Two parallel links let a boat push a cleaning carriage along a lagoon floor. You design the long member of a link.

Its pivots are 2,005 mm apart. At each end an eye takes the member in a socket, bored to suit it. The socket's floor is 19 mm from the pivot's centre and its mouth 50 mm; the eye's shank there is 20 × 20 mm. The pivots turn freely up and down, but hold the ends stiff sideways. In the worst case one link takes the whole push, 320 N. In a turn each gets 26 N sideways before the carriage's wheels slide. It lives in chlorinated, slightly salty water and should drag little. Both links are alike, which makes 60 pieces a year.

Buckling sets the diameter. A 10 mm steel rod with free ends 2,005 mm apart fails at 230 N, below the 320 N asked. At 12 mm it holds π² × 193,000 × 1,018 / 2,005² = 480 N, half as much again as the load.

Sideways the rod bends in an S between the sockets' mouths: 26 N × 0.95 m = 25 N·m, over 170 mm³, is about 150 MPa. 316 carries that. A carriage jammed fast under greater side thrust would bend the rod.

Solid bright bar needs only cutting to 1,965 mm, small chamfers and drilling. It can't fill with water, and it doesn't crush under a cross pin as a tube might. The length leaves about 1 mm at each socket's floor for adhesive. A 4 mm hole, 12 mm from each end, takes a spring pin through eye and rod, so the joint doesn't rest on the bond alone. Full section remains at the socket's mouth, where bending is greatest.

The model, in build123d:

```python
"""Link rod."""

from math import hypot
from build123d import *

AFT = (1, 0, 0)
AXLE_X = 1274
AXLE_Z = 250
LINK_ROD = 12
LINK_FOOT = (-729, 156)  # x, z of the pivots on the carriage
ROD_START = 20
ROD_PIN = 4
ROD_PIN_AT = 12
LINK_LENGTH = hypot(AXLE_X - LINK_FOOT[0], AXLE_Z - LINK_FOOT[1])
ROD_LENGTH = round(LINK_LENGTH - 2 * ROD_START)


def at(x, y, z, way=(0, 0, 1), across=None):
    """A place whose z axis points the given way."""
    return Location(Plane((x, y, z), x_dir=across or ((0, 0, 1) if abs(way[0]) > 0.9 else (1, 0, 0)), z_dir=way))


def cross_hole(place, d, length):
    with Locations(place):
        Cylinder(d / 2, length, mode=Mode.SUBTRACT)


def steps(z, *stages, edge=0.5, inside=False):
    """A stepped profile as (z, diameter), from stages (diameter, end) or (diameter, diameter at the end, end), with each outer corner chamfered."""
    sign, points = -1 if inside else 1, []
    for k, stage in enumerate(stages):
        d0, d1, end = stage[0], stage[-2], stage[-1]
        cut = [k == 0 or sign * (d0 - stages[k - 1][-2]) > 2.5 * edge, k == len(stages) - 1 or sign * (d1 - stages[k + 1][0]) > 2.5 * edge]
        cut = [c and d0 == d1 and d0 > 0 and edge > 0 for c in cut]
        points += [(z, d0 - sign * 2 * edge), (z + edge, d0)] if cut[0] else [(z, d0)]
        points += [(end - edge, d1), (end, d1 - sign * 2 * edge)] if cut[1] else [(end, d1)]
        z = end
    return [p for k, p in enumerate(points) if k == 0 or p != points[k - 1]]


def turned(outside, bore=(), grooves=()):
    """A round piece about z. A third number in a point is the radius of the arc that ends there; a groove is (from, to, diameter)."""
    inner = list(bore) or [(outside[0][0], 0), (outside[-1][0], 0)]
    loop = list(outside) + inner[::-1] + [outside[0]]
    with BuildPart() as piece:
        with BuildSketch(Plane.XZ):
            with BuildLine():
                for a, b in zip(loop, loop[1:]):
                    if len(b) > 2:
                        RadiusArc((a[1] / 2, a[0]), (b[1] / 2, b[0]), -b[2])
                    elif a[:2] != b[:2]:
                        Line((a[1] / 2, a[0]), (b[1] / 2, b[0]))
            make_face()
            for z0, z1, d in grooves:
                with Locations((d / 2, z0)):
                    Rectangle(10, z1 - z0, align=Align.MIN, mode=Mode.SUBTRACT)
        revolve(axis=Axis.Z)
    return piece.part


with BuildPart() as link:
    add(turned(steps(0, (LINK_ROD, ROD_LENGTH))))
    for z in (ROD_PIN_AT, ROD_LENGTH - ROD_PIN_AT):
        cross_hole(at(0, 0, z, AFT), ROD_PIN, 2 * LINK_ROD)

result = link.part
```
